The end of a linear axis away from its motor needs closing, so that fingers and dropped screws stay out and the sawn ends are hidden. Heights are from the machine bed, widths from the centre plane.

The body behind is 135 wide and 47 high, with M4 threads at ±38, height 12, and ±62, height 41.5. A groove along each side, 7 deep from height 8 to 17.5, takes toe clamps that may slide in from this end. Above the body stands a fixed cover, 110 wide, with its top at 73 and flat over the middle 80; from there it slopes to 64 at its edges. A load plate sweeps past at height 77. The body alone must rest on the bed.

The piece carries no load beyond knocks. It is a visible face of the product. We need 600 a year.

With no load to carry, a flat sheet is enough: 2 mm 5052 aluminium, laser-cut, deburred and powder coated because it shows.

The outline follows what lies behind it. It is 135 mm wide up to the body's top at 47 mm, then steps in to the cover's 110 mm and follows its slopes to 73 mm. That keeps it 4 mm below the passing load plate.

Two side notches reach in to 60 mm from the centre, between heights 7.5 and 19. They let a clamp slide in from this end. They narrow toward the middle, where their lower edge stands about 0.2 mm above the groove's lower face, so a clamp needs that much play. The lower edge stops 0.6 mm above the bed, so the plate can't lift the body off its seat.

Four plain 4.5 mm holes take the M4 screws. Outside corners are rounded by 1 to 3 mm, for hands and for the coating.

The model, in FreeCAD:

```python
"""Idle end plate."""

import math
import FreeCAD as App
import Part
from FreeCAD import Vector

CLEAR = {3: 3.4, 4: 4.5, 5: 5.5, 6: 6.6}


def both(x, others):
    """Places to the left and right of the centre plane."""
    return [(side * x, v) for side in (-1, 1) for v in others]


WIDTH = 135
WALL_H = 47
HALF = WIDTH / 2
END_PLATE_T = 2
SEAM = 0.6
FOOT_CHAMFER = 2
WALL_SCREW_Z = 41.5
END_SCREWS = both(38, [12]) + both(62, [WALL_SCREW_Z])
END_PLATE_NOTCH = (60, 7.5, 19)
COVER_Z = 73
COVER_FLAT = 40
COVER_X = 55
COVER_KNEE = 64


def mirrored(half):
    """A whole section from its right half, counter-clockwise."""
    return half + [(-c[0], *c[1:]) for c in reversed(half)]


def outline(corners):
    """A face in the XZ plane through corners (x, z, radius)."""
    points = [Vector(x, 0, z) for x, z, r in corners]
    arcs = []
    for i, p in enumerate(points):
        r = corners[i][2]
        a = (points[i - 1] - p).normalize()
        b = (points[(i + 1) % len(points)] - p).normalize()
        half_angle = a.getAngle(b) / 2
        setback = r / math.tan(half_angle)
        middle = p + (a + b).normalize() * (r / math.sin(half_angle) - r)
        arcs.append((p + a * setback, middle, p + b * setback))
    edges = []
    for i, (start, middle, end) in enumerate(arcs):
        edges.append(Part.LineSegment(arcs[i - 1][2], start).toShape())
        edges.append(Part.Arc(start, middle, end).toShape())
    return Part.Face(Part.Wire(edges))


def bored(shape, places, d, depth):
    """Plain holes, from the face at y = 0."""
    return shape.cut([Part.makeCylinder(d / 2, depth, Vector(x, 0, z), Vector(0, 1, 0)) for x, z in places])


def end_plate_outline():
    notch_x, low, high = END_PLATE_NOTCH
    return mirrored([(HALF - FOOT_CHAMFER - 1, SEAM, 1), (HALF, FOOT_CHAMFER + 1, 1), (HALF, low, 1), (notch_x, low + 1, 2), (notch_x, high - 1, 2),
                     (HALF, high, 1), (HALF, WALL_H, 2), (COVER_X, WALL_H, 2), (COVER_X, COVER_KNEE, 3), (COVER_FLAT, COVER_Z, 3)])


plate = outline(end_plate_outline()).extrude(Vector(0, END_PLATE_T, 0))
plate = bored(plate, END_SCREWS, CLEAR[4], END_PLATE_T)

result = plate
Part.show(result)
```
